An electric cylinder beside the nozzle slides its spray sleeve to and fro by 30 mm. One bracket holds the cylinder to the nozzle's body, another joins its rod to the sleeve. Design one part that does both jobs: two on each robot, 40 a year.

Body and sleeve each offer an 88 mm round seat, at least 12 mm long, ending at a 94 mm shoulder. Measured from the nozzle's axis, the cylinder's axis runs parallel at 78 mm. The cylinder's end has two M6 threads, 30 mm apart and square to the line between the axes; the rod's end has one M6 thread in its middle. The cylinder pushes or pulls with 400 N, at most 600 N. The part must not turn on its seat or slide off. It is wet, and hot near the fire.

Two jobs with one part means a plate with a ring at one end and an ear at the other, and three 6.6 mm holes in the ear. The outer two take the cylinder, the middle one the rod.

The plate is 12 mm thick, the length of the seat, and is bored 88.1 mm to slide on up to the 94 mm shoulder. The ring is 108 mm across and runs in straight flanks to an ear of 26 mm radius. Two M6 threads at 30 degrees above the horizontal, on either side, take set screws that stop it turning or backing off.

The force acts beside the axis. If the ring bears only on its far side, its two flanks, 10 × 12 mm each, carry 600 × 78 = 47 N m. That is 98 MPa, and 6061-T6 yields at 276.

I laser-cut the outline, as two a robot justify no tool, and mill only the bore, which has to fit. Tumbling breaks the edges.

The model, in CadQuery:

```python
"""Yoke."""

from math import cos, radians, sin, sqrt
import cadquery as cq


def polar(r, angle):
    return r * cos(radians(angle)), r * sin(radians(angle))


CLEAR = {3: 3.4, 4: 4.5, 5: 5.5, 6: 6.6, 8: 9, 10: 11, 12: 13.5, 16: 18, 20: 20.5}
YOKE_T, YOKE_D, YOKE_BORE, YOKE_EAR, CYLINDER_DROP = 12, 108, 88.1, 26, 78
CYLINDER_SCREWS = [(-15, 0), (15, 0)]


def radial(r, z, angle):
    """A place on a round face, looking outward."""
    return cq.Plane(origin=(*polar(r, angle), z), xDir=(0, 0, 1), normal=(*polar(1, angle), 0))


def shifted(points, by):
    return [(x + by[0], y + by[1]) for x, y in points]


# the direction from either centre to its tangent point on the right
ny = -(YOKE_D / 2 - YOKE_EAR) / CYLINDER_DROP
nx = sqrt(1 - ny**2)
ring_x, ring_y = nx * YOKE_D / 2, ny * YOKE_D / 2
ear_x, ear_y = nx * YOKE_EAR, ny * YOKE_EAR - CYLINDER_DROP

result = (
    cq.Workplane("XY")
    .moveTo(ring_x, ring_y)
    .threePointArc((0, YOKE_D / 2), (-ring_x, ring_y))
    .lineTo(-ear_x, ear_y)
    .threePointArc((0, -CYLINDER_DROP - YOKE_EAR), (ear_x, ear_y))
    .close()
    .extrude(YOKE_T)
    .faces(">Z")
    .workplane(origin=(0, 0, 0))
    .hole(YOKE_BORE)
    .pushPoints(shifted(CYLINDER_SCREWS + [(0, 0)], (0, -CYLINDER_DROP)))
    .hole(CLEAR[6])
)

# Threads right through the wall
for a in (30, 150):
    result = result.cut(cq.Workplane(radial(YOKE_D / 2, YOKE_T / 2, a)).circle(6 / 2).extrude(-12))
```
